Power and signal cables up to 9 mm thick lie on the floor of a pallet shuttle and cross beneath a moving drive chain. A guard must keep them out of the chain. Measured from the vehicle's middle, the chain covers x 105 to 141, and the cables' centre lines cross it between y −164 and +33. The chain's underside comes as low as 13.8 mm above the floor at y −180 and rises towards the rear. A partition stands at y −199. A cross member stands on the floor from x 144 to 156, and the cables pass through a notch in its foot, 16 mm high and from y −182 to +38. The other side of the vehicle has the mirrored arrangement, so 600 guards are needed a year.

Between a 9 mm cable and the chain there are only 4.8 mm, so the guard has to be thin and flat. I take 1.5 mm DC01 sheet on 10 mm spacers. The cables then have 1 mm to spare below, and the top face, at 11.5, stays 2.3 mm under the lowest chain.

It measures 64 × 216, from x 92 to 156 and y −180 to 36, which covers the chain's width and every cable's centre line. The four 3.4 mm holes are at x 97 and 151. M3 screw heads there stand beside the chain, not under it, where they would use up most of the gap. The guard's outer edge lies in the cross member's notch, with 2 mm to spare at each end. The heads at x 151 reach 13.2 mm above the floor, 2.8 mm under the notch's top. No key reaches them there, so the guard is screwed on before the floor goes under the frame.

It is laser-cut with broken edges and has no bend or countersink. Turned over, the same piece fits the mirrored side.

The model, in FreeCAD:

```python
"""Cable guard. X and Y are measured from the vehicle's middle; Z = 0 is the guard's underside, 10 above the floor."""

import FreeCAD as App
import Part
from FreeCAD import Vector

CLEARANCE = {3: 3.4, 4: 4.5, 5: 5.5, 6: 6.6, 8: 9, 10: 11, 16: 17.5}
CROSS_X, CROSS_THICK = 144, 12
CROSS_OUT = CROSS_X + CROSS_THICK
GUARD_X = (92, CROSS_OUT)
GUARD_Y = (-180, 36)
GUARD_THICK = 1.5
GUARD_POSTS = [(x, y) for x in (97, 151) for y in (-175, -10)]


def window(x0, x1, y0, y1, radius, thick):
    plate = Part.makeBox(x1 - x0, y1 - y0, thick, Vector(x0, y0, 0))
    corners = [e for e in plate.Edges if e.BoundBox.ZLength > thick / 2]
    return plate.makeFillet(radius, corners)


def openings(places, d, thick):
    return [Part.makeCylinder(d / 2, thick + 2, Vector(x, y, -1)) for x, y in places]


guard = window(*GUARD_X, *GUARD_Y, 3, GUARD_THICK)
guard = guard.cut(openings(GUARD_POSTS, CLEARANCE[3], GUARD_THICK))

result = guard
Part.show(result)
```
